At the head of a diffusion pump's jet stack, rising oil vapour must be turned down and outward through a ring gap of 2.5 mm. From the cap's underside as datum, a spacer holds it 6 mm above a chimney 52 mm outside with a 7.5 mm edge radius, a 6 mm tie rod with a 1 mm pitch thread reaches 9 mm up into it and pulls with up to 5 kN from its nut, and a fixed cold cover of 84 mm bore has its spring seat 24 mm up, where a spring 16 mm outside, of 1.4 mm wire and 18 mm long as fitted, presses down with 22 N. The stack grows 2.8 mm as it heats to 300 °C, but if refitted the wrong way round it stands 6 mm high, and the cover must then not close; 300 a year, in high vacuum.

The gap is narrow and runs all round, so bore, flare and thread must share one axis. I turn the cap from aluminium 6061 and cut all three in one chucking.

The bore is 57 mm, 2.5 mm a side wider than the chimney. It stays straight for 15 mm, just past the chimney's rounded edge, which ends 13.5 mm down. Only there is the gap at its full narrowness, and from there the bore flares at 20° to a lip 28 mm down. This sends the jet down and outward.

The outside is 69 mm, which leaves 7.5 mm to the cold cover. The top is 6 mm thick, with its edge bevelled at 45°.

A 12 mm spigot centres the spring with 0.6 mm a side. It rises 13.5 mm and ends 4.5 mm under the cover's seat. That is enough for 2.8 mm of growth, but not for a stack standing 6 mm high, so a wrong fit holds the cover open.

The M6 thread is 11 mm deep, and a 5 mm hole runs on through the spigot, so no air is trapped above the rod.

The model, in OpenSCAD:

```openscad
// Top cap. The tap hole runs right through, so that it traps no air.

$fn = 180;

EDGE = 0.5;
UPPER_T = 2.5;
JET_ANGLE = 20;
THROAT = 2.5;
WAIST_R = 23.5;
ROD_D = 6;
ROD_IN = 9;
CAP_R = 34.5;
CAP_T = 6;
CAP_THROAT = 15;
CAP_DROP = 28;
SPIGOT_R = 6;
HEADROOM = 4.5;  // room for the hot stack to grow; refitted wrongly, 6 mm high, it keeps the cold cover from closing
SPRING_L = 18;
SPIGOT_H = SPRING_L - HEADROOM;
eps = 0.01;

throat_r = WAIST_R + UPPER_T + THROAT;
lip_r = throat_r + (CAP_DROP - CAP_THROAT) * tan(JET_ANGLE);

module cap() {
    rotate_extrude()
        polygon([
            [0, 0],
            [throat_r, 0],
            [throat_r, -CAP_THROAT],
            [lip_r, -CAP_DROP],
            [CAP_R, -CAP_DROP],
            [CAP_R, 0],
            [CAP_R - CAP_T, CAP_T],
            [0, CAP_T]
        ]);
}

module spigot() {
    top = CAP_T + SPIGOT_H;
    rotate_extrude()
        polygon([
            [0, 0],
            [SPIGOT_R, 0],
            [SPIGOT_R, top - 2 * EDGE],
            [SPIGOT_R - 2 * EDGE, top],
            [0, top]
        ]);
}

difference() {
    union() {
        cap();
        spigot();
    }
    // rod hole, open to the underside
    translate([0, 0, -eps])
        cylinder(d = ROD_D, h = ROD_IN + 2 + eps);
    // tap hole
    translate([0, 0, -eps])
        cylinder(d = ROD_D - 1, h = CAP_T + SPIGOT_H + 2 * eps);
}
```
